Four of these carry the motors of a camera drone, one motor above and one below each tip. We need 240 a year.

Distances are outward from the aircraft's middle and heights above ground, in mm.
- Root: between a floor whose top is at 23 and a roof whose underside is at 47. Both end at 85.5, and the arm can rise only beyond that. M4 screws enter from both sides at 58 and 78.
- The floor, 4 thick, has a locating slot at 68, 6.1 along the arm and 8.1 across.
- Tip: a two-part motor clamp centred at 232, height 82. It grips a bar 7 high in a channel 8.3 wide, from 205 outward, and has a cross slot 4.3 wide at 253, right through its height of 13, to stop it pulling off.
- The lower propeller's blades sweep inward to 118, at heights of 34 to 49, with their tips at 42. Keep at least 5 clear.
- Load: 42 N upward at 232.

Stiffness matters more than strength. Dry outdoor use.

The arm must climb from a low root to a high tip, around the blade path. A plate on edge does this in one piece, with its depth in line with the thrust. I mill it from 6061, 8 mm thick to suit slot and clamp. Metal also holds M4 threads in its edge, where a laminate would split.

The root fills the 24 mm between floor and roof. From there the arm rises steeply inboard of the blade circle, about 8 mm clear of the tips, and arches over into a bar 12 mm deep. The arch is thicker at its foot, where the moment grows.

At the clamp the depth drops to 7 mm. Bending there is 42 × 29 / (8 × 7²/6) = 19 MPa, against a yield of about 240. A 4 mm key at the end keeps the full 12 mm depth and locks into the cross slot.

Tab and key have 0.5 mm lead-ins. Drilled 2.4 mm reliefs clear their inner corners, so both seat fully.

CAD program (build123d, mm):

```python
"""Arm."""

from math import cos, radians, sin, sqrt, tan
from build123d import *

CORE = {3: 2.5, 4: 3.3}
PLATE_T = 4
FOOT_H = 19
STANDOFF_L = 24
FLOOR_Z = FOOT_H + PLATE_T
ROOF_Z = FLOOR_Z + STANDOFF_L
MOTOR_R = 232
TIP_Z = 82
ARM_T, ARM_H, TONGUE_H = 8, 12, 7
ROOT_R, SHOULDER_R = 52, 203
INNER_ARCH, OUTER_ARCH = (155, 48), (146, 62)  # where the arch levels out, and its radius
ARCH_SWEEP, HEEL, HOCK_Z = 65, (84, 28), 32  # past the arch the underside runs straight down to the hock, and in to the heel
ROOT_MID, ROOT_SCREWS, ROOT_TAP, ROOT_WINDOW = 68, (58, 78), 11, 10  # two M4 through each plate into the root
TAB_L = 6
TAB_H = PLATE_T - 0.2
LEAD_IN = 0.5
ARM_RELIEF = 2.4
KEY_X = 21
KEY_L = 4


def polar(r, angle, across=0):
    a = radians(angle)
    return (r * cos(a) - across * sin(a), r * sin(a) + across * cos(a))


def mirrored(half):
    return half + [(x, -y) for x, y in reversed(half)]


def arm_edge():
    """The arm's outline: x from the middle of the aircraft, y above the ground."""
    low, high = TIP_Z - ARM_H / 2, TIP_Z + ARM_H / 2
    (inner_x, inner_r), (outer_x, outer_r) = INNER_ARCH, OUTER_ARCH
    dx, dz = polar(inner_r, 90 + ARCH_SWEEP)
    arch_end = (inner_x + dx, low - inner_r + dz)
    hock = (arch_end[0] - (arch_end[1] - HOCK_Z) / tan(radians(ARCH_SWEEP)), HOCK_Z)
    knee = (outer_x - sqrt(outer_r**2 - (ROOF_Z - high + outer_r) ** 2), ROOF_Z)
    key = (MOTOR_R + KEY_X - KEY_L / 2, MOTOR_R + KEY_X + KEY_L / 2)
    tongue = [(SHOULDER_R, ARM_H / 2), (SHOULDER_R, TONGUE_H / 2), (key[0], TONGUE_H / 2), (key[0], ARM_H / 2), (key[1], ARM_H / 2)]
    tab = [(ROOT_MID + side * TAB_L / 2, FLOOR_Z - drop) for side, drop in ((1, 0), (1, TAB_H), (-1, TAB_H), (-1, 0))]
    with BuildSketch() as profile:
        with BuildLine():
            Polyline((outer_x, high), *[(x, TIP_Z + y) for x, y in mirrored(tongue)], (inner_x, low))
            RadiusArc((inner_x, low), arch_end, -inner_r)
            Polyline(arch_end, hock, HEEL, (HEEL[0], FLOOR_Z), *tab, (ROOT_R, FLOOR_Z), (ROOT_R, ROOF_Z), knee)
            RadiusArc(knee, (outer_x, high), outer_r)
        make_face()
        roots = [(SHOULDER_R, TIP_Z + side * TONGUE_H / 2) for side in (1, -1)]
        for corners, radius in ((roots + [knee], 1.6), ([HEEL], 4), ([hock], 12)):
            fillet([profile.vertices().sort_by_distance(corner)[0] for corner in corners], radius)
        chamfer([profile.vertices().sort_by_distance(corner)[0] for corner in tab[1:3] + [(x, z) for x in key for z in (low, high)]], LEAD_IN)
    return profile.sketch


def arm_reliefs():
    tab = [(ROOT_MID + side * (TAB_L / 2 + 0.7), FLOOR_Z - 0.7) for side in (1, -1)]
    return tab + [(MOTOR_R + KEY_X - KEY_L / 2 - 0.7, TIP_Z + side * (TONGUE_H / 2 + 0.7)) for side in (1, -1)]


with BuildPart() as arm:
    extrude(arm_edge(), ARM_T, dir=(0, 0, 1))
    with Locations(*arm_reliefs()):
        Hole(ARM_RELIEF / 2)
    with Locations((ROOT_MID, (FLOOR_Z + ROOF_Z) / 2)):
        Hole(ROOT_WINDOW / 2)
    for z, turn in ((ROOF_Z, -90), (FLOOR_Z, 90)):
        with Locations(*[Pos(r, z, ARM_T / 2) * Rot(turn, 0, 0) for r in ROOT_SCREWS]):
            Hole(4 / 2, ROOT_TAP)
            Hole(CORE[4] / 2, STANDOFF_L)

result = arm.part
```
